This is the right-hand side member of a sprayer's welded deck frame. All its neighbours in the frame are square tubes of 50 mm, flush with it at top and bottom.

Measure from the frame's outer rear corner. The rear bar meets the rail there at 90 degrees. At 1,821 mm the outline turns inward by 30 degrees into the corner tube. Five cross bearers butt against the inner face, centred at 267, 612, 987, 1,367 and 1,727.

Two cover frames stand on top, each foot held by M8 bolts from above: at 51, 722 and 782, all 27 in from the outer face. A 3 mm deck rests on the front half. A mudguard is welded underneath, and a battery tray to the inner face near the rear.

Worst load: 2.5 kN down at any point between bearers, which is a full tank's share in a threefold shock. It lives in spray and mud. 200 a year.

The neighbours are 50 mm tube, so the rail is too: faces flush, joints that close by mitring, one stock size to saw. The wall is 4 mm, in S235.

The widest gap between bearers is 380 mm. Taken as simply supported, 2.5 kN in its middle gives 2,500 × 380 / 4 = 240 N m. The section modulus is about 10,000 mm³, so the stress is 24 MPa. Strength leaves plenty over.

The rear end is cut at 45 degrees and the front end at 15, half of each turn, so that both tubes of a joint show the same section to the weld and the frame's ends are closed against mud. The length on the centre line is 1,790 mm.

A 4 mm wall is too thin for a good M8 thread, and no hand reaches inside for a nut. Three 11.1 mm holes in the top wall take M8 rivet nuts instead. The lower wall stays whole.

The part in FreeCAD (millimetres):

```python
"""Right rail.

The sizes and places below are the whole sprayer's: x points to its left, -y is the nose, z is up from the ground.
The rail itself is drawn about the middle of its centre line: x points to the nose, y inward, z up.
The outer rear corner, from which the brief measures, lies at x = -920, y = -25.
"""

import math
import FreeCAD as App
import Part
from FreeCAD import Vector

TUBE, TUBE_WALL, TUBE_R = 50, 4, 6
HALF = 553  # half the frame's width
NOSE, NOSE_HALF, SWEEP = -1178, 447, 30  # front face, its half width, and the angle of the corners in plan
TAIL = 827
REAR_FRAME_Y = (764, 800)


def tan(degrees):
    return math.tan(math.radians(degrees))


def drill(shape, places, d, depth, above=1):
    """Holes from above each place down to depth under it."""
    holes = [Part.makeCylinder(d / 2, depth + above, p - Vector(0, 0, depth)) for p in places]
    return shape.cut(holes)


RIVET_NUT = {8: (11.1, 14, 9)}  # hole, length as set, and length of thread

CORNER_Y = NOSE + (HALF - NOSE_HALF) / tan(SWEEP)

# ends of the rail's centre line
REAR_Y = TAIL - TUBE / 2
FRONT_Y = CORNER_Y + TUBE / 2 * tan(SWEEP / 2)
LENGTH = REAR_Y - FRONT_Y
MIDDLE = Vector(-(HALF - TUBE / 2), (REAR_Y + FRONT_Y) / 2, 0)

FOOT_SCREWS = [(-(HALF - 27), y) for y in (45, 105, REAR_FRAME_Y[0] + 12)]


def rounded_bar(length, size, r):
    """A square bar along x, with its long edges rounded."""
    bar = Part.makeBox(length, size, size, Vector(-length / 2, -size / 2, -size / 2))
    return bar.makeFillet(r, [e for e in bar.Edges if e.Length > length / 2])


def square_tube(length, start=0, end=0, size=TUBE):
    """A tube along x, with a mitre at each end."""
    blank = length + 2 * size
    tube = rounded_bar(blank, size, TUBE_R).cut(rounded_bar(blank, size - 2 * TUBE_WALL, TUBE_R - TUBE_WALL))
    plan = Part.makePolygon([
        Vector(-length / 2 - size * tan(start), -size, -size),
        Vector(length / 2 - size * tan(end), -size, -size),
        Vector(length / 2 + size * tan(end), size, -size),
        Vector(-length / 2 + size * tan(start), size, -size),
        Vector(-length / 2 - size * tan(start), -size, -size),
    ])
    return tube.common(Part.Face(plan).extrude(Vector(0, 0, 2 * size)))


rail = square_tube(LENGTH, 45, -SWEEP / 2)

# rivet nuts, set from the top face
places = [Vector(MIDDLE.y - y, x - MIDDLE.x, TUBE / 2) for x, y in FOOT_SCREWS]
rail = drill(rail, places, RIVET_NUT[8][0], TUBE_WALL + 1)

result = rail
Part.show(result)
```
